The right column of a bench robot's bridge stands against the outside of the base and holds one end of the cross-beam.

Measure from the column's foot, its inner face and the middle of its depth; y rearward, z up.

- Base side, up to z 106.5: M5 slot nuts at y ±38, z 14.5 and 90.5; 4 mm dowels at y ±48, z 100.5.
- Beam, z 354.5 to 454.5: M4 threads in its end at y −38 and −4.5, z 361 and 448; dowels at y 48, z 361.5 and 447.5.
- Front cover: M4 screws into the column's front, y −54, 21 mm out from the inner face, z 389.5 and 419.5.
- End caps at z 0 and 453: M5, 22.5 mm out, y ±27.

Base and beam screws must go in from outside, with no head standing proud. The beam brings 80 N down, 16 N sideways and 5 N m tipping forward. Indoors, 600 a year.

Sideways sway matters most, since it moves the tool. A hollow 6063-T6 extrusion, 30 x 108 mm with 3 mm faces, has about 2 x 324 x 13.5² = 118,000 mm⁴ in its thin direction. Over the 248 mm between base and beam, 16 N moves it 16 x 248³ / (12 x 70,000 x 118,000) = 0.002 mm if the joints hold rigid. Against forward tipping it has its full 108 mm.

The base screws and front beam screws enter counterbores 18 mm deep and bear on the web behind a slot. The rear beam screws go deeper and bear on the 3 mm inner wall. All these heads are sunk, and the mouths have a 0.3 mm chamfer for hands.

Dowels are pressed into the inner face, two for the base and two for the beam, so the column goes on sideways and needs no squaring. Corner bosses in the hollow take the cap screws at both ends. The piece is sawn to 453 mm, then machined.

CAD program (CadQuery, mm):

```python
"""Column right."""

import cadquery as cq

FOOT_H = 20
BASE_W, BASE_H = 440, 108
BASE_MID = FOOT_H + BASE_H / 2
BRIDGE_Y, BRIDGE_TOP = 508, 476  # middle of the columns; top of columns and beam
BEAM_H = 100
BEAM_Z = BRIDGE_TOP - BEAM_H / 2
SHEET = 1.5
CUT_BREAK = 0.3  # on the open cut edges of pieces too long to tumble
DOWEL_D, DOWEL_L, DOWEL_FIT, DOWEL_ROOM, DOWEL_LEAD = 4, 10, 0.02, 1, 0.3  # ISO 2338, in blind holes at each joint that sets an axis
DOWEL_DEEP = DOWEL_L / 2 + DOWEL_ROOM
FRAME_T, FRAME_WALL, FRAME_EDGE = 30, 3, 1.5
SLOT_OFF, SLOT_W, SLOT_LIP, SLOT_INNER, SLOT_DEEP, SLOT_BEVEL = 38, 6.2, 3, 11.2, 9.2, 2  # T-slot 6, for slot nuts M5
DUCT_W = 60  # the main hollow: empty here, it carries the harness in the left column
CELL_FROM, CELL_SPAN = 12, (32.5, 42.8)  # hollows behind the slots
PORT_AT, PORT_BOSS = (22.5, 27), 9  # solid bosses, drilled for the end screws
FRAME_DOWEL = 48  # from the profile's middle, in the solid strip outside each slot
DECK_DROP, GROOVE_W, GROOVE_DEEP = 3.6, 2, 4  # a groove for the base's sheet lids: the base sides share this profile, and it is idle here
FLUTE_OFF, FLUTE_W, FLUTE_DEEP = 21, 2, 0.6
END_PORT = (43.5, 21.5)
X_FLANGE_Y = 491.5
COLUMN_BOTTOM = FOOT_H + SHEET
COLUMN_L = BRIDGE_TOP - FOOT_H - 2 * SHEET
BEAM_BACK = -68.5
BEAM_REAR_PORT = -12
BEAM_BEAD = 8
BEAM_DOWEL = 43
X_COVER_SCREWS = (482, 30)
THREAD_PITCH = {5: 0.8}
CLEARANCE = {4: 4.5, 5: 5.5}
COUNTERBORE = {4: 7.5, 5: 9.5}
BOTH = (-1, 1)


def pair(pitch, middle=0):
    return [middle - pitch / 2, middle + pitch / 2]


def grid(xs, ys):
    return [(x, y) for x in xs for y in ys]


def mirrored(half):
    """The corners of one half, and of its image in the y axis."""
    return [*half, *[(-x, y) for x, y in half[::-1]]]


def frame():
    """x from the slotted face, y across the profile's width."""
    slot = mirrored([(SLOT_W / 2, 0), (SLOT_W / 2, SLOT_LIP), (SLOT_INNER / 2, SLOT_LIP), (SLOT_INNER / 2, SLOT_DEEP - SLOT_BEVEL), (SLOT_INNER / 2 - SLOT_BEVEL, SLOT_DEEP)])
    half, inner = BASE_H / 2, FRAME_T - FRAME_WALL
    boss_x, boss_y = PORT_AT[0] - PORT_BOSS / 2, PORT_AT[1] - PORT_BOSS / 2
    duct = [(FRAME_WALL, -DUCT_W / 2), (boss_x, -DUCT_W / 2), (boss_x, -boss_y), (inner, -boss_y),
            (inner, boss_y), (boss_x, boss_y), (boss_x, DUCT_W / 2), (FRAME_WALL, DUCT_W / 2)]
    body = (
        cq.Workplane("XY")
        .box(FRAME_T, BASE_H, COLUMN_L, centered=(False, True, False))
        .edges("|Z and (<X or <Y)")
        .fillet(FRAME_EDGE)
    )
    slots = [[(deep, side * SLOT_OFF + across) for across, deep in slot] for side in BOTH]
    slots.append([(FRAME_T / 2 + across, half - deep) for across, deep in slot])
    for corners in [duct, *slots]:
        body = body.cut(cq.Workplane("XY").polyline(corners).close().extrude(COLUMN_L))

    cells = (
        cq.Workplane("XY")
        .pushPoints([((CELL_FROM + inner) / 2, side * sum(CELL_SPAN) / 2) for side in BOTH])
        .rect(inner - CELL_FROM, CELL_SPAN[1] - CELL_SPAN[0])
        .extrude(COLUMN_L)
    )
    flutes = (
        cq.Workplane("XY")
        .pushPoints([(FRAME_T - FLUTE_DEEP / 2, side * FLUTE_OFF) for side in BOTH])
        .rect(FLUTE_DEEP, FLUTE_W)
        .extrude(COLUMN_L)
    )
    groove = (
        cq.Workplane("XY")
        .center(FRAME_T - GROOVE_DEEP / 2, half - DECK_DROP + GROOVE_W / 2)
        .rect(GROOVE_DEEP, GROOVE_W)
        .extrude(COLUMN_L)
    )
    return body.cut(cells).cut(flutes).cut(groove)


BEAM_DOWEL_Z = BEAM_BACK + BEAM_BEAD / 2

beam_mid = BEAM_Z - COLUMN_BOTTOM
beam_zs = pair(2 * END_PORT[0], beam_mid)
outside = cq.Workplane("YZ", origin=(FRAME_T, 0, 0))

column = (
    frame()
    # base
    .copyWorkplane(outside)
    .pushPoints(grid(pair(2 * SLOT_OFF), pair(2 * SLOT_OFF, BASE_MID - COLUMN_BOTTOM)))
    .cboreHole(CLEARANCE[5], COUNTERBORE[5], FRAME_T - CELL_FROM, depth=FRAME_T - SLOT_DEEP)
    # beam front
    .copyWorkplane(outside)
    .pushPoints(grid([X_FLANGE_Y - END_PORT[1] - BRIDGE_Y], beam_zs))
    .cboreHole(CLEARANCE[4], COUNTERBORE[4], FRAME_T - CELL_FROM, depth=FRAME_T - SLOT_DEEP)
    # beam rear
    .copyWorkplane(outside)
    .pushPoints(grid([X_FLANGE_Y - BEAM_REAR_PORT - BRIDGE_Y], beam_zs))
    .cboreHole(CLEARANCE[4], COUNTERBORE[4], FRAME_T - FRAME_WALL, depth=FRAME_T)
    # the edge of each mouth broken
    .faces(">X")
    .edges("%CIRCLE")
    .chamfer(CUT_BREAK)
)

# X cover, M4
column = (
    column.copyWorkplane(cq.Workplane("XZ", origin=(0, -BASE_H / 2, 0)))
    .pushPoints(grid([(X_COVER_SCREWS[0] - BASE_W) / 2], pair(X_COVER_SCREWS[1], beam_mid)))
    .hole(4, depth=BASE_H / 2 - CELL_SPAN[1])
)

# lower and upper cap, M5: the thread, then the rest of the tapping drill's hole
cap_drill, cap_thread = 5 - THREAD_PITCH[5], 10
cap_depth = cap_thread + 3 * THREAD_PITCH[5]
column = (
    column.copyWorkplane(cq.Workplane("YX"))
    .pushPoints(grid(pair(2 * PORT_AT[1]), [PORT_AT[0]]))
    .cboreHole(cap_drill, 5, cap_thread, depth=cap_depth)
    .copyWorkplane(cq.Workplane("XY", origin=(0, 0, COLUMN_L)))
    .pushPoints(grid([PORT_AT[0]], pair(2 * PORT_AT[1])))
    .cboreHole(cap_drill, 5, cap_thread, depth=cap_depth)
)

# A dowel is pressed into one piece, and slips into the other.
column = (
    column.copyWorkplane(cq.Workplane("ZY"))
    .pushPoints(
        grid([BASE_MID + FRAME_DOWEL - COLUMN_BOTTOM], pair(2 * FRAME_DOWEL))
        + grid(pair(2 * BEAM_DOWEL, beam_mid), [X_FLANGE_Y - BEAM_DOWEL_Z - BRIDGE_Y])
    )
    .cskHole(DOWEL_D - DOWEL_FIT, DOWEL_D + 2 * DOWEL_LEAD, 90, depth=DOWEL_DEEP)
)

result = column
```
